Each motor of a micro quadcopter hangs below its arm and needs a landing foot that also protects its two leads. Heights are from the floor, on the motor's axis.

- Motor can: 8.5 mm across, wall 0.35 mm, lower rim at 2 mm.
- A terminal block in the middle reaches down to 0.9 mm. Two leads, 0.6 mm each, start there.
- The leads must rise beside the can and leave toward the arm at about 13.4 mm.
- Above sits a rubber grommet with a flange 14.4 mm across, underside at 14 mm. The foot may bear on it, but not stand out past it.
- A hard landing puts 8 N on one foot.
- The can runs warm. The foot must come off by hand for a motor change.
- 1,200 a year.

Silicone stretches over the can, grips it without glue and stays soft on a warm motor. At 1,200 a year a simple compression mould pays.

The foot is a cup 11.8 mm across with an 8.0 mm bore, so the 8.5 mm can stretches it by 6%. The can's rim rests on a ledge at 2 mm, which at rest keeps the terminal block 1.1 mm off the 0.8 mm floor. The cup is 15 mm high and ends against the grommet's flange. Part of the 8 N therefore goes up the wall into the arm, and does not only push the motor up through its grommet.

The 1.1 mm gap protects the leads' joints in a hard landing. The flat underside, 5.8 mm across, lies wholly under the hollow, so the ground pushes the thin floor up toward the terminal block and the leads. On flat ground, 8 N takes about 0.8 mm of the gap: 0.5 mm by squeezing the 3 mm of silicone under the can (19 mm², at about 2.5 MPa), and 0.3 mm by bowing the floor. That leaves 0.3 mm.

For this the underside lies 1 mm below the brief's zero, and the quadcopter stands 1 mm higher on its four feet. With the underside at zero, the gap would be 0.1 mm and 8 N would take about 0.6 mm (0.3 mm of squeeze in 2 mm of silicone, and the same bowing), so the floor would press on the block and the leads.

A channel 1.8 mm wide takes both leads side by side from the middle, up past the can, to a notch in the top 2.6 mm of the wall. At least 0.7 mm of silicone covers them below the notch.

Bore, channel and notch all open upward, so one core forms them and the mould parts at the rim.

The model, in FreeCAD:

```python
"""Foot."""

import math

import FreeCAD as App
import Part
from FreeCAD import Vector

MOTOR_Z = 2
CAN_D = 8.5
FRAME_Z = 15.4
GROMMET_LIP = 1.4
FOOT_GRIP = 0.5
FOOT_D, FOOT_ROUND = 11.8, 3
FOOT_H = FRAME_Z - GROMMET_LIP  # height of the rim
FOOT_BASE = -1  # the underside, low enough that a hard landing keeps the floor off the terminal block
FOOT_SKIN, FOOT_SEAT_D, CHANNEL_W, CHANNEL_EXIT = 0.8, 6.8, 1.8, 2.6
FOOT_FLOOR = FOOT_BASE + FOOT_SKIN


def foot_outside():
    cup = Part.makeCylinder(FOOT_D / 2, FOOT_H - FOOT_BASE, Vector(0, 0, FOOT_BASE))
    bottom = min(cup.Edges, key=lambda e: e.CenterOfMass.z)
    return cup.makeFillet(FOOT_ROUND, [bottom])


outside = foot_outside()

# Bore that grips the can, with a ledge for its rim
bore, seat = (CAN_D - FOOT_GRIP) / 2, FOOT_SEAT_D / 2
points = [(0, FOOT_FLOOR), (seat - 0.5, FOOT_FLOOR), (seat, MOTOR_Z), (bore, MOTOR_Z), (bore, FOOT_H - 0.5),
          (bore + 0.5, FOOT_H), (0, FOOT_H), (0, FOOT_FLOOR)]
profile = Part.Face(Part.makePolygon([Vector(x, 0, z) for x, z in points]))
foot = outside.cut(profile.revolve(Vector(0, 0, 0), Vector(0, 0, 1), 360))

# Channel that takes the motor's leads up to a notch in the rim
y = -CHANNEL_W / 2
wall = FOOT_D / 2 - FOOT_SKIN
r = FOOT_ROUND - FOOT_SKIN
start = Vector(wall - r, y, FOOT_FLOOR)
middle = Vector(wall - r + r * math.sqrt(0.5), y, FOOT_FLOOR + r - r * math.sqrt(0.5))
end = Vector(wall, y, FOOT_FLOOR + r)
corner = Part.Arc(start, middle, end).toShape()
sides = Part.makePolygon([
    end,
    Vector(wall, y, FOOT_H - CHANNEL_EXIT),
    Vector(FOOT_D, y, FOOT_H - CHANNEL_EXIT),
    Vector(FOOT_D, y, FOOT_H + 1),
    Vector(0, y, FOOT_H + 1),
    Vector(0, y, FOOT_FLOOR),
    start,
])
channel = Part.Face(Part.Wire([corner] + sides.Edges)).extrude(Vector(0, CHANNEL_W, 0))

result = foot.cut(channel).removeSplitter()
Part.show(result)
```
